Design the forearm of a 12 kg palletizing robot, built 100 times a year by a shop without a furnace for large parts. The elbow axis and the arm's middle plane are the datum. At the elbow two tapered bearings 55 mm across and 17 wide, with 7 mm seals outside them, sit in a fork 92 mm wide. The wrist pivot is 680 mm ahead, with bearings 47 mm across and 15 wide, also with 7 mm seals, in a fork 64 mm wide. A drive rod works on a pin 150 mm behind the elbow, in a pressed steel bush 32 mm across that reaches from 38 mm left of the plane to 2 mm right. At the drive's peak the rod gives 11.6 kN, 57 mm left of the plane, and in a crash into the drive's end stop 25 kN. A polyurethane stop in the elbow's fork, 40 mm across and 80 long, lies 88 mm from the elbow axis; the arm's underside meets it folded, and its tail stretched. A flat cable sleeve, 26 x 7 mm, enters from the elbow's fork, and an air valve sits on the right side. A clamp on two M4 screws, 33 mm apart, holds the sleeve inside the arm, 200 mm ahead of the elbow. The wrist's cables leave by an M20 x 1.5 gland on top, 600 mm ahead, and the gripper's lines by a 72 x 30 mm plate on the left, 516 mm ahead, on two M4 screws 60 mm apart. Every kilogram here loads two motors.

Weight decides the material: A356, cast in sand round a core. As cast it is too weak for the tail, so the foundry treats it to T6, with at least 165 MPa yield, before it is milled.

The arm is a hollow box that follows the bending moment. It is about 118 mm deep at the elbow and 58 at the wrist, with walls of 5 to 6 mm. Faced hubs are 84 and 60 mm wide, which leaves 4 and 2 mm on each side in the two forks.

The tail is the hard spot, since the rod pushes well to one side. It is solid up to 62 mm behind the elbow axis, and from there to just past the axis the walls are 12 mm. I estimate 6 MPa for each kilonewton, so 70 MPa at 11.6 kN, and 150 MPa in a crash at 25 kN. That is only 9% under the yield of 165; a test must confirm it.

A 134 x 32 mm window in the underside lets the cable sleeve in round the hub, where it can bow as the arms fold. The bearing bores go through, so the second side is clocked on the first.

CAD program (CadQuery, mm):

```python
"""Forearm.

It lies on its side: X runs from the elbow axis toward the wrist, Y up, and Z to the robot's right. The arm's middle plane is at Z = 20.
"""

from math import acos, atan2, cos, degrees, hypot, radians, sin, tan
import cadquery as cq


def polar(radius, angle, centre=(0, 0)):
    return centre[0] + radius * cos(radians(angle)), centre[1] + radius * sin(radians(angle))


def circle_of(radius, count, first=0, centre=(0, 0)):
    return [polar(radius, first + 360 * k / count, centre) for k in range(count)]


def corners_of(length, width, centre=(0, 0)):
    return [(centre[0] + i * length / 2, centre[1] + j * width / 2) for i in (-1, 1) for j in (-1, 1)]


FOREARM = 680
TAIL = 150
MID = 20  # the arms' middle plane
DRAFT = 1
STOCK = 2.5
LEAD_IN = 0.5
PITCH = {3: 0.5, 4: 0.7, 5: 0.8, 6: 1, 8: 1.25, 10: 1.5, 12: 1.75, 20: 2.5}
TAP_DRILL = {3: 2.5, 4: 3.3, 5: 4.2, 6: 5, 8: 6.8, 10: 8.5, 12: 10.2}
CLEARANCE = {3: 3.4, 4: 4.5, 5: 5.5, 6: 6.6, 8: 9, 10: 11}
EDGE_BREAK = 0.5  # on the cut rims of pieces too large to tumble
BREAK_TIP = 0.8  # depth of the chamfer mill's point beside a pad that stands only 1 over its flank
ARM_CLAMP_SIZE = (16, 40, 32)
ARM_CLAMP_SCREWS = [(0, -16.5), (0, 16.5)]
BOSS_R = 28
PIVOT_BEARING = (20, 37, 9)
CAP_SCREWS = circle_of(23, 6, 35)
CAP_SPIGOT = 2
TAIL_FOOT = -18
TAIL_EYE, TAIL_BUSH_D = 40, 32  # a steel bush through the forearm's tail carries its pin
TAIL_FACE = TAIL_FOOT + TAIL_EYE + CAP_SPIGOT
EYE_R = 22
ELBOW_BEARING, ELBOW_SEAL = (30, 55, 17), (38, 55, 7)  # 32006
ROOT_HALF, TIP_HALF, TIP_R, FOREARM_WALL, FOREARM_EDGE = 42, 30, 29, 5, 7
ROOT_PAD_R, TIP_PAD_R = 34, TIP_R - 1
HUMP, WAIST = (-8, 76), (119, -13)
ROOT_WALL, ROOT_WALL_ENDS = 12, (-62, 12)  # thicker from the solid tail to 12 past the elbow axis
FOREARM_WINDOWS, WINDOW_SIZE = [(345, 12), (516, 6)], (44, 22)
CABLE_EXIT, TUBE_ENTRY, LEAD_HOLE = (600, 36), 240, (97, 29)
HARNESS_WINDOW = (58, 134, 32)  # place, length, width
FORE_CLAMP_PLACE, FORE_CLAMP_WALL = (200, -7), 7.6
GLAND_THREAD, TUBE_ENTRY_D, LEAD_HOLE_D = 20, 24, 10
OUTLET_SEAT, OUTLET_SIZE, OUTLET_SCREWS = -13, (72, 30), [(-30, 0), (30, 0)]  # a plate over the left front window
VALVE_PLACE, VALVE_SEAT = (175, 7), 62
VALVE_SCREWS = [(VALVE_PLACE[0] - 9, VALVE_PLACE[1] + 7), (VALVE_PLACE[0] + 9, VALVE_PLACE[1] - 7)]
WRIST_BEARING, WRIST_SEAL = (25, 47, 15), (30, 47, 7)  # 32005


def outline(*corners):
    """A polygon; a third number rounds that corner."""
    area = sum(a[0] * b[1] - b[0] * a[1] for a, b in zip(corners, corners[1:] + corners[:1]))
    points = [cq.Vector(c[0], c[1], 0) for c in (corners if area > 0 else corners[::-1])]
    face = cq.Face.makeFromWires(cq.Wire.makePolygon(points, close=True))
    for x, y, radius in (c for c in corners if len(c) == 3):
        corner = min(face.Vertices(), key=lambda v: (v.Center() - cq.Vector(x, y, 0)).Length)
        face = face.fillet2D(radius, [corner])
    return face


def belt(*wheels):
    """The outline of a belt laid anticlockwise round circles (x, y, r); a negative radius makes a hollow corner."""
    spans = []
    for (x0, y0, r0), (x1, y1, r1) in zip(wheels, wheels[1:] + wheels[:1]):
        side = degrees(atan2(y1 - y0, x1 - x0) - acos((r0 - r1) / hypot(x1 - x0, y1 - y0)))
        spans.append((cq.Vector(*polar(r0, side, (x0, y0)), 0), cq.Vector(*polar(r1, side, (x1, y1)), 0)))
    edges = []
    for (start, end), (following, _) in zip(spans, spans[1:] + spans[:1]):
        edges.append(cq.Edge.makeLine(start, end))
        edges.append(cq.Edge.makeTangentArc(end, end - start, following))
    return cq.Face.makeFromWires(cq.Wire.assembleEdges(edges))


def plate(length, width, radius, centre=(0, 0)):
    a, b, d, c = corners_of(length, width, centre)
    return outline(*[(*corner, radius) for corner in (a, b, c, d)])


def disc(radius, centre=(0, 0)):
    return cq.Face.makeFromWires(cq.Wire.makeCircle(radius, cq.Vector(*centre, 0), cq.Vector(0, 0, 1)))


def prism(shape, low, high, edge=0, plane=cq.Location()):
    """An outline drawn out from one height to another, with its rims rounded."""
    base = shape.moved(cq.Location((0, 0, low)))
    body = cq.Workplane(obj=cq.Solid.extrudeLinear(base, cq.Vector(0, 0, high - low)))
    if edge:
        body = body.edges("<Z or >Z").fillet(edge)
    return cq.Workplane(obj=body.val().moved(plane))


def drafted(shape, low, high, parting, plane=cq.Location()):
    """The same for a casting: the outline lies in the parting, and the walls lean in from there."""
    body = cq.Workplane()
    for end in (high, low):
        if end != parting:
            half = cq.Solid.extrudeLinear(shape, cq.Vector(0, 0, abs(end - parting)), DRAFT)
            if end < parting:
                half = half.mirror("XY")
            body = body.union(cq.Workplane(obj=half.moved(plane * cq.Location((0, 0, parting)))))
    return body


def turned(*profile):
    """A body of revolution about Z, from its half section (radius, height)."""
    return cq.Workplane("XZ").polyline(profile).close().revolve(360, (0, 0, 0), (0, 1, 0))


def places(frame, points, height=0):
    """Places on a frame, at a height above it."""
    return [frame * cq.Location((x, y, height)) for x, y in points]


def cut_at(body, spots, cutter):
    """Takes the cutter out of the body at each place."""
    for spot in spots:
        body = body.cut(cq.Workplane(obj=cutter.val().moved(spot)))
    return body


def drill(body, spots, diameter, depth, above=0):
    """Plain holes, down each place's Z."""
    cutter = cq.Workplane(origin=(0, 0, -depth)).circle(diameter / 2).extrude(depth + above)
    return cut_at(body, spots, cutter)


def tap(body, spots, size, depth, through=False):
    """Tapped holes; a blind one is drilled three pitches deeper."""
    body = drill(body, spots, size, depth)
    if not through:
        body = drill(body, spots, TAP_DRILL[size], depth + 3 * PITCH[size])
    return body


def seat(body, spots, diameter, depth):
    """Fitting bores with a lead-in."""
    r = diameter / 2
    return cut_at(body, spots, turned((0, 0), (r + LEAD_IN, 0), (r, -LEAD_IN), (r, -depth), (0, -depth)))


def spot_face(body, spots, diameter, height=STOCK + 1):
    """Takes the stock off a cast pad."""
    return drill(body, spots, diameter, 0, above=height)


def sunk_head(size):
    return 2.24 * size + 0.2


def countersink(body, spots, size, depth):
    """Holes for ISO 10642 screws."""
    r, head = CLEARANCE[size] / 2, sunk_head(size) / 2
    return cut_at(body, spots, turned((0, 0), (head, 0), (r, r - head), (r, -depth), (0, -depth)))


def break_rims(body, spots, pad_radius):
    """Breaks the edge of the round pad at each place."""
    r = pad_radius - EDGE_BREAK
    return cut_at(body, spots, turned((r, 0), (r + 2 * BREAK_TIP, 0), (r + BREAK_TIP, -BREAK_TIP)))


TOP, UNDER = cq.Location(), cq.Location(cq.Plane((0, 0, 0), (1, 0, 0), (0, 0, -1)))
LINK_UNDER = cq.Location(cq.Plane.named("XZ"))  # on a link: its -Y face, with X along it and Y across
LINK_OVER = cq.Location(cq.Plane((0, 0, 0), (1, 0, 0), (0, 1, 0)))  # its +Y face, with Y across to the left
OUTLET = cq.Location((*FOREARM_WINDOWS[1], OUTLET_SEAT)) * UNDER  # on the forearm
GLAND, FORE_CLAMP = (cq.Location((*place, MID)) * LINK_OVER for place in (CABLE_EXIT, FORE_CLAMP_PLACE))  # on the forearm
FORE_CLAMP_SCREWS = [spot * UNDER for spot in places(FORE_CLAMP, ARM_CLAMP_SCREWS, -FORE_CLAMP_WALL)]


def across(edge):
    """True for the seams that run straight across a link's flank."""
    return edge.geomType() == "LINE" and abs(edge.startPoint().x - edge.endPoint().x) < 2


def forearm_plan(inset=0):
    flank = [(-TAIL - 40, MID - TAIL_FOOT - 1), (-90, MID - TAIL_FOOT - 1, 100), (-45, ROOT_HALF - 1, 100), (60, ROOT_HALF - 1, 100), (FOREARM - 45, TIP_HALF - 1, 100), (FOREARM + 40, TIP_HALF - 1)]
    return outline(*[(x, MID + half - inset, *r) for x, half, *r in flank], *[(x, MID - half + inset, *r) for x, half, *r in flank[::-1]])


def rims(body, off_middle):
    """The edges round both flanks of a link."""
    return body.edges().filter(lambda e: min(abs(e.positionAt(t).z - MID) for t in (0, 0.5, 1)) > off_middle and not across(e))


def forearm_side(inset=0):
    return belt((-TAIL, 1, 31 - inset), (-75, -130, -100 - inset), (0, 0, 42 - inset), (WAIST[0] + 20, WAIST[1] - 150, -150 - inset), (FOREARM, 0, TIP_R - inset),
                (HUMP[0] + 4, HUMP[1] - 14, 14 - inset), (-88, 84, -50 - inset))


def forearm_skin():
    skin = drafted(forearm_side(), MID - ROOT_HALF - 3, MID + ROOT_HALF + 3, MID)
    skin = skin.intersect(prism(forearm_plan(), -100, 100, plane=LINK_UNDER))
    skin = rims(skin, TIP_HALF - 2).fillet(FOREARM_EDGE)
    tail = TAIL_FACE - 2
    over_tail = outline((-TAIL - 40, tail), (-106, tail, 14), (-92, MID + ROOT_HALF + 5), (-TAIL - 40, MID + ROOT_HALF + 5))
    return (
        skin.cut(prism(over_tail, -100, 100, plane=LINK_UNDER))
        .union(prism(disc(ROOT_PAD_R), MID - ROOT_HALF - STOCK, MID + ROOT_HALF + STOCK))
        .union(prism(disc(TIP_PAD_R, (FOREARM, 0)), MID - TIP_HALF - STOCK, MID + TIP_HALF + STOCK))
        .union(prism(disc(BOSS_R, (-TAIL, 0)), TAIL_FOOT + 8, TAIL_FACE + STOCK))
        .union(drafted(disc(EYE_R, (-TAIL, 0)), TAIL_FOOT - STOCK, TAIL_FOOT + 2, TAIL_FOOT + 2))
        .union(drafted(plate(OUTLET_SIZE[0] + 4, OUTLET_SIZE[1] + 4, 6), -4, 0, -4, plane=OUTLET))
        .union(prism(plate(40, 24, 5, VALVE_PLACE), MID + 20, VALVE_SEAT + STOCK))
        .union(drafted(disc(14), -5, 0, -5, plane=GLAND))
    )


def forearm_room():
    room = prism(forearm_side(FOREARM_WALL + 1), MID - ROOT_HALF, MID + ROOT_HALF)
    room = room.intersect(prism(forearm_plan(FOREARM_WALL), -100, 100, plane=LINK_UNDER))
    room = rims(room, TIP_HALF - FOREARM_WALL - 2).fillet(3)
    back, front = ROOT_WALL_ENDS
    room = room.intersect(cq.Workplane().box(FOREARM - front - 36, 200, 200, centered=(False, True, True)).translate((front, 0, MID)))
    pocket = outline((back, -20), (front + 10, -20), (front + 10, HUMP[1] - ROOT_WALL), (HUMP[0] + 4, HUMP[1] - ROOT_WALL, 10), (back, 26, 10))
    room = room.union(prism(pocket, MID - ROOT_HALF + ROOT_WALL + 1, MID + ROOT_HALF - ROOT_WALL - 1, edge=5))
    room = room.cut(prism(plate(44, 28, 7, VALVE_PLACE), VALVE_SEAT - 13, 100))
    x, length, width = HARNESS_WINDOW
    room = room.cut(prism(outline((-90, -50), (105, -50), (105, -11, 5), (-90, -17)), -50, 100))  # backs the lands that meet the fork's stop
    for window in FOREARM_WINDOWS:
        room = room.union(prism(plate(*WINDOW_SIZE, 3, window), MID - ROOT_HALF - 10, MID + ROOT_HALF + 10))
    room = room.union(prism(plate(length, width, 8, (x, MID)), 0, 55, plane=LINK_UNDER))  # the harness comes in from the fork, round the hub
    room = room.cut(prism(belt((0, 0, 37), (-20, -20, 21)), -50, 100))
    return room.cut(prism(plate(ARM_CLAMP_SIZE[0] + 8, ARM_CLAMP_SIZE[1] + 6, 5), -4, 0, plane=FORE_CLAMP))


def forearm_casting():
    return forearm_skin().cut(forearm_room())


def make_forearm():
    """Heat-treated to T6. The tail sees 6 MPa for each kN in the drive rod: 70 at full torque, 150 in a crash into the drive's end stop, against a yield of 165."""
    forearm = forearm_casting()
    for x, half, pad, pad_radius, bearing, seal in (
        (0, ROOT_HALF, 76, ROOT_PAD_R, ELBOW_BEARING, ELBOW_SEAL),
        (FOREARM, TIP_HALF, 60, TIP_PAD_R, WRIST_BEARING, WRIST_SEAL),
    ):
        mouths = [cq.Location((x, 0, MID + half)), cq.Location((x, 0, MID - half)) * UNDER]
        forearm = spot_face(forearm, mouths, pad)
        forearm = break_rims(forearm, mouths, pad_radius)
        forearm = drill(forearm, mouths[:1], bearing[1] - 7, 2 * half)
        forearm = seat(forearm, mouths, bearing[1], bearing[2] + seal[2])
    mouth = cq.Location((-TAIL, 0, TAIL_FACE))
    foot = cq.Location((-TAIL, 0, TAIL_FOOT)) * UNDER
    forearm = spot_face(forearm, [mouth, foot], 2 * BOSS_R + 4)
    forearm = break_rims(forearm, [mouth], BOSS_R)
    forearm = break_rims(forearm, [foot], EYE_R - 2 * tan(radians(DRAFT)))  # the eye's draft starts 2 above its foot
    forearm = seat(forearm, [mouth], PIVOT_BEARING[1], CAP_SPIGOT)
    forearm = seat(forearm, [foot], TAIL_BUSH_D, TAIL_EYE)
    forearm = tap(forearm, places(mouth, CAP_SCREWS), 4, 9)
    forearm = spot_face(forearm, [cq.Location((*VALVE_PLACE, VALVE_SEAT))], 50)
    forearm = tap(forearm, places(TOP, VALVE_SCREWS, VALVE_SEAT), 3, 8)
    forearm = tap(forearm, places(OUTLET, OUTLET_SCREWS), 4, 9, through=True)
    forearm = tap(forearm, [GLAND], GLAND_THREAD, 10, through=True)
    forearm = countersink(forearm, FORE_CLAMP_SCREWS, 4, FORE_CLAMP_WALL)
    forearm = drill(forearm, places(TOP, [LEAD_HOLE], MID + ROOT_HALF), LEAD_HOLE_D, 10)
    return drill(forearm, [LINK_UNDER * cq.Location((TUBE_ENTRY, MID, 22))], TUBE_ENTRY_D, 18)


result = make_forearm()
```
